After a stator has been wound by needle, each slot still has an open mouth and a gap between its two coils. One piece per slot is to close both. Radii are from the motor's axis.

- Stack 80 mm long, bore radius 29.5; nothing may stand into the bore.
- Slot mouth 3 mm wide, out to radius 31.7.
- Behind it the slot liner's two lips, at radius 31.8 to 32.3, leave 2.4 mm between them.
- The gap between the coils is 2.4 mm wide and ends at the liner's bottom, radius 47.9.
- The liner stands 1.5 mm out of the stack at each end.
- Neighbouring coils can belong to different phases on a 480 V inverter.
- Goes in from the end without scraping the wire. Epoxy is poured afterwards and must reach the coils. Up to 155 °C.
- 60,000 a year.

The piece slides in along the slot, so a constant section is natural: an extruded PPSU profile, cut to 83 mm like the space it fills. PPSU stands the 155 °C.

A foot 2.9 mm wide closes the 3 mm mouth. It lies between radii 30.4 and 31.6, so it stays 0.9 mm clear of the bore and just under the liner's lips. Being wider than the 2.4 mm between the lips, it can't be pushed into the coils.

A neck of 2.3 mm passes the lips. Beyond it the section narrows to a stem of 1 mm that parts the two coils out to radius 47.7, some 0.2 mm short of the liner. The thin stem leaves 0.7 mm on each side: it doesn't scrape the wire on the way in, and the resin can flow. That resin then holds the wedge.

The neck ends at radius 32.3, level with the back of the lips, with a square step down to the 1 mm stem. The wire begins at radius 32.5, so it has 0.7 mm all along. A neck that kept its 2.3 mm out to 33 and tapered to the stem only at 34 would at first leave just 0.05 mm on each side, and could scrape the enamel on the way in.

The model, in CadQuery:

```python
"""Slot wedge."""

import cadquery as cq

SHEET_T = 0.5
LAYERS = 160
STACK_L = SHEET_T * LAYERS
SLOT_MOUTH = 3
LINER_PROUD = 1.5
WEDGE_FOOT, WEDGE_NECK, WEDGE_END, WEDGE_T, WEDGE_PLAY = (30.4, 31.6), 32.3, 47.7, 1, 0.1  # radii, the neck's at the back of the liner's lips; the stem's thickness
NEEDLE_LANE = 2.4


def mirrored(point):
    return (point[0], -point[1])


def wedge_outline():
    foot, neck, stem = (SLOT_MOUTH - WEDGE_PLAY) / 2, (NEEDLE_LANE - WEDGE_PLAY) / 2, WEDGE_T / 2
    side = [(WEDGE_FOOT[0], foot), (WEDGE_FOOT[1], foot), (WEDGE_FOOT[1], neck), (WEDGE_NECK, neck), (WEDGE_NECK, stem), (WEDGE_END, stem)]
    return [mirrored(p) for p in side] + side[::-1]


def make_slot_wedge():
    """Pushed into the needle's lane after winding: its foot shuts the slot's mouth under the liner's lips, and its stem parts the two coils."""
    return cq.Workplane("XY").polyline(wedge_outline()).close().extrude(STACK_L / 2 + LINER_PROUD, both=True)


result = make_slot_wedge()
```
